Visible front half of a pool robot's top. It also carries the lid's hinges and the main switch. Datum: x from the middle plane, y forward from the robot's middle, z from the ground. The top is an arch across the robot, radius 255, crown at y = 2, z = 274.

- It lies in a recess 2.3 mm deep, 281 mm wide at y = 0, from the lid's edge to y = 167. That edge is an arc, radius 31.2 about the lid's pins, so that the lid swings clear; at z = 274 it stands at y = -2.4. Screw cups (3.5 mm) are at x/y ±132.5/50, ±129.5/98 and ±70/150, 15 mm under the arch.
- A handle insert, 230 mm wide and reaching y = 86, hangs from it by 2.9 mm screws at ±112.5/56 and ±95/76, with its seats 10 mm under the arch.
- Lid arms, 4 mm thick, turn on 4 mm pins at ±124.5, y = 26, z = 261, and need a stop at z = 270.5, y = -1.
- A 30 mm knob, 2.5 mm sunk, at y = 128, tilted 28° forward, with a 16.6 mm bush.
- A push of 20 N on the open lid, 170 mm out.
- Sun, chlorine; 20,000 a year.

A visible, curved panel in the sun with hinges and bosses behind it calls for moulded ASA. The wall is 2.2 mm and follows the arch, with a field raised by 0.8 mm at the crown.

The lid's push sets the rest. 20 N × 170 mm is 3.4 N m, or 1.7 N m per arm, and against a stop 27 mm from the pin that makes 63 N. A 2.2 mm skin alone would bend. So each arm turns between two cheeks of 2.3 mm, 4.8 mm apart. The inner cheek runs on as a rib reaching 22 mm below the arch, from the stop to y = 74. The ribs are 1.3 mm thick at the lower edge and 1.9 mm at the skin. That is 86% of the wall, and about 60% is the limit for a clean face, so as drawn sink marks will show. Before the mould is cut, the ribs must come down to 1.0 mm at the lower edge and 1.3 mm at the skin, with 0.25° of draft; 1.7 N m then makes about 23 MPa in a rib 20 mm deep, some half of what ASA bears. The cheeks (2.6 mm at the skin) and the bosses (walls of 2.0 to 2.4 mm) stay thick for pins and screws, so the face also needs a grain that hides their marks. The pin holes are 3.95 mm, so the pins press in.

Ten tubular bosses reach down to their screws, six for the cups and four for the handle insert. The knob has its own tilted dish, 30.6 mm across, with an eye of 16.8 mm into which the bush is welded from below.

CAD program (CadQuery, mm):

```python
"""Top panel."""

import math
from itertools import accumulate
import cadquery as cq

DRAFT = 1.0
PIN_DRAFT = 0.6
BORE_DRAFT = 0.5
GAP = 0.3  # between mouldings that don't bear on each other
SIDES = (-1, 1)
BOSS = {4.2: 9, 3.5: 7.6, 2.9: 6.4}
PILOT = {4.2: 3.3, 3.5: 2.8, 2.9: 2.3}


def both(points):
    """The points on the right, and their twins on the left."""
    return [(side * x, *rest) for x, *rest in points for side in SIDES]


TOP_Z, TOP_Y, TOP_R = 274, 2, 255  # the top is an arch across the robot
RAISED_Z, RAISED_R = 274.8, 272  # and so is the raised field on it
PANEL = 2.2  # wall of lid, front cover and the panels on them
CREASE_LINE = [(0, 173.5), (43, 172.5), (79, 168), (107, 158.5), (127, 143), (139, 121), (144.5, 89), (147, 47), (147, 0)]
RAISED_LINE = [(0, 152), (33, 150.5), (61, 144.5), (84, 133), (100, 117), (110, 98), (117, 72), (122, 38), (123.5, 0)]
ISLAND_LINE = [(0, 86), (26, 86), (49, 85.5), (68, 82.5), (84, 75), (97, 64), (108, 47), (113.5, 28), (115, 8), (111, -13), (102, -29), (91, -40), (78, -46.5),
    (62, -50.5), (44, -52.3), (23, -53), (0, -53)]
ISLAND_GAP = 0.7
SPLIT_Y, SPLIT_GAP = -5, 0.4  # between front cover and lid
RIM = 7
RISER = 4
PANEL_SCREWS, GRIP_SCREWS, PANEL_BOSS = both([(132.5, 50), (70, 150)]), both([(129.5, 98)]), 15
FRAME_Y, FRAME_DEEP = 74, 22  # ribs under the top panel, which carry the hinges
ISLAND_SCREWS, ISLAND_SKIRT = both([(112.5, 56), (95, 76)]), 14
HINGE_X, HINGE_Y, HINGE_Z, HINGE_PIN = 124.5, 26, 261, 4
ARM = 4
ARM_W = 11
ARM_STOP = 172
KNOB_Y = 128
KNOB_TILT = 28
KNOB_D = 30
KNOB_SINK = 2.5
BUSH_R = 8.3
CHEEK = 2.5


def lean(length, draft=DRAFT):
    return length * math.tan(math.radians(draft))


def polar(radius, angle, centre=(0, 0)):
    return centre[0] + radius * math.cos(math.radians(angle)), centre[1] + radius * math.sin(math.radians(angle))


def placed(shape, points):
    """Copies of a shape at the points."""
    return cq.Workplane("XY").pushPoints(points).eachpoint(lambda loc: shape.moved(loc)).combine()


def posts(points, d, length, draft=PIN_DRAFT):
    """Round posts or holes, d across where they start, narrowing by the draft."""
    return placed(cq.Solid.makeCone(d / 2, d / 2 - lean(length, draft), length), points)


def blocks(points, width, length, height, draft=DRAFT):
    """Pads or ribs, narrowing by the draft. Their width lies along x."""
    slope = 2 * lean(height, draft)
    pad = (
        cq.Workplane("XY")
        .rect(width, length)
        .workplane(offset=height)
        .rect(width - slope, length - slope)
        .loft(ruled=True)
    )
    return placed(pad.val(), points)


def top_height(y, top=TOP_Z, radius=TOP_R, centre=TOP_Y):
    return top - radius + math.sqrt(radius ** 2 - (y - centre) ** 2)


def raised_height(y):
    return top_height(y, RAISED_Z, RAISED_R)


def arch(top, radius, y=TOP_Y):
    """A cylinder across the robot with its crown at top."""
    plane = cq.Plane(origin=(-260, y, top - radius), xDir=(0, 0, -1), normal=(1, 0, 0))
    return cq.Workplane(plane).circle(radius).extrude(520)


def top_arch(inset=0.0):
    return arch(TOP_Z - inset, TOP_R - inset)


def raised_arch(inset=0.0):
    return arch(RAISED_Z - inset, RAISED_R - inset)


def on_top(inset=0.0):
    return lambda y: top_height(y, TOP_Z - inset, TOP_R - inset)


def on_raised(inset=0.0):
    return lambda y: top_height(y, RAISED_Z - inset, RAISED_R - inset)


def ring(line, height, grow=0.0):
    """The points of a whole outline, moved outward by grow and lifted to a level or onto an arch."""
    half = line if line[-1][0] == 0 else line + [(x, -y) for x, y in line[-2::-1]]
    points = [cq.Vector(x, y, 0) for x, y in half + [(-x, y) for x, y in half[-2:0:-1]]]
    ways = [((points[(k + 1) % len(points)] - p).normalized() + (p - points[k - 1]).normalized()).normalized() for k, p in enumerate(points)]
    moved = [(p.x - grow * way.y, p.y + grow * way.x) for p, way in zip(points, ways)]
    return [cq.Vector(x, y, height(y) if callable(height) else height) for x, y in moved]


def ring_wire(points):
    """One smooth curve through a ring, in four quarters."""
    paces = [math.dist(a, b) for a, b in zip(CREASE_LINE, CREASE_LINE[1:])]
    marks = list(accumulate((paces + paces[::-1]) * 2, initial=0.0))
    curve = cq.Edge.makeSpline(points, periodic=True, parameters=marks)
    ends = marks[::len(paces)]
    return cq.Wire.assembleEdges([curve.trim(a, b) for a, b in zip(ends, ends[1:])])


def skinned(*rings):
    """A solid with straight walls from ring to ring; the end rings are level."""
    return cq.Workplane(obj=cq.Solid.makeLoft([ring_wire(points) for points in rings], True))


def upright(line, grow=0.0):
    """A column over an outline, grown by grow."""
    return skinned(*(ring(line, z, grow) for z in (180, 290)))


def half_of_top(side):
    """All ahead of (1) or behind (-1) the split between front cover and lid; above the hinge it is an arc about it, so that the lid swings clear."""
    radius, hinge = HINGE_Y - SPLIT_Y - side * SPLIT_GAP / 2, (HINGE_Y, HINGE_Z)
    low, middle, high = (polar(radius, angle, hinge) for angle in (180, 165, 150))
    return (
        cq.Workplane("YZ")
        .moveTo(*low)
        .threePointArc(middle, high)
        .lineTo(side * 260, high[1])
        .lineTo(side * 260, 100)
        .lineTo(low[0] - lean(HINGE_Z - 100), 100)
        .close()
        .extrude(260, both=True)
    )


def deck(inset=0.0):
    """All under the top and its raised field."""
    field = skinned(*(ring(RAISED_LINE, height, grow - inset / 2)
        for height, grow in ((170, RISER), (on_top(inset + 1), RISER), (on_raised(inset - 1), -1), (290, -1))))
    return field.intersect(raised_arch(inset)).union(top_arch(inset))


def panel_seat(y):
    return top_height(y) - PANEL_BOSS


def tubes(seats, size, up_to):
    """Screw bosses that stand on their seats and run up into a wall."""
    return (
        posts(seats, BOSS[size] - 0.4, 60, draft=-PIN_DRAFT)
        .cut(posts(seats, PILOT[size], 60, draft=BORE_DRAFT))
        .intersect(up_to)
    )


# section through the knob, with its axis along y
KNOB = cq.Plane(
    origin=(0, KNOB_Y, raised_height(KNOB_Y)),
    xDir=(1, 0, 0),
    normal=(0, -math.cos(math.radians(KNOB_TILT)), math.sin(math.radians(KNOB_TILT))),
)
STOP_RIB_Y = SPLIT_Y + 4
STOP_RIB_Z = HINGE_Z + lean(HINGE_Y - STOP_RIB_Y + 1.2, 180 - ARM_STOP) + ARM_W / 2 / math.cos(math.radians(180 - ARM_STOP))
HINGE_LUG = ARM / 2 + GAP + CHEEK / 2


def turned(profile):
    """A section of (radius, height) points revolved about the knob's axis."""
    return cq.Workplane(KNOB).polyline(profile).close().revolve(360, (0, 0), (0, 1))


def island_seat(y):
    return top_height(y) - ISLAND_SKIRT + 4


def panel_blank(side):
    """Top panel (1) or lid insert (-1), without what stands under it."""
    return (
        upright(CREASE_LINE, -RIM - 0.2)
        .intersect(half_of_top(side))
        .intersect(deck())
        .cut(deck(PANEL))
        .cut(upright(ISLAND_LINE, ISLAND_GAP))
    )


within = deck(PANEL / 2)
foot, cheek = top_height(FRAME_Y) - FRAME_DEEP - 3, HINGE_X - HINGE_LUG
lugs = both([(HINGE_X - HINGE_LUG, HINGE_Y, HINGE_Z - 6), (HINGE_X + HINGE_LUG, HINGE_Y, HINGE_Z - 6)])
under = (
    blocks(both([(cheek, (FRAME_Y + STOP_RIB_Y) / 2, foot)]), 1.3, FRAME_Y - STOP_RIB_Y, 50, draft=-0.5)
    .cut(top_arch(FRAME_DEEP))
    .union(blocks(lugs, CHEEK - 0.2, 13, 22, draft=-0.5))
    .union(blocks(both([(HINGE_X, STOP_RIB_Y, STOP_RIB_Z)]), 8, 2.4, 8, draft=-DRAFT))
    .union(turned([(0, -KNOB_SINK - PANEL), (16.8, -KNOB_SINK - PANEL), (21, 1), (0, 1)]))
    .intersect(within)
)

panel = (
    panel_blank(1)
    .union(under)
    .union(tubes([(x, y, panel_seat(y)) for x, y in PANEL_SCREWS + GRIP_SCREWS], 3.5, within))
    .union(tubes([(x, y, island_seat(y)) for x, y in ISLAND_SCREWS], 2.9, within))
)
for x in (-HINGE_X, HINGE_X):
    panel = panel.cut(cq.Workplane("YZ", origin=(x - 7, HINGE_Y, HINGE_Z)).circle((HINGE_PIN - 0.05) / 2).extrude(14))
eye = [(BUSH_R + 0.8, -KNOB_SINK - PANEL - 0.1), (BUSH_R + 0.1, -KNOB_SINK - PANEL / 2), (BUSH_R + 0.8, -KNOB_SINK)]
panel = panel.cut(turned([(0, eye[0][1]), *eye, (KNOB_D / 2 + 0.3, -KNOB_SINK), (KNOB_D / 2 + 3.3, 2), (0, 2)]))

result = panel
```
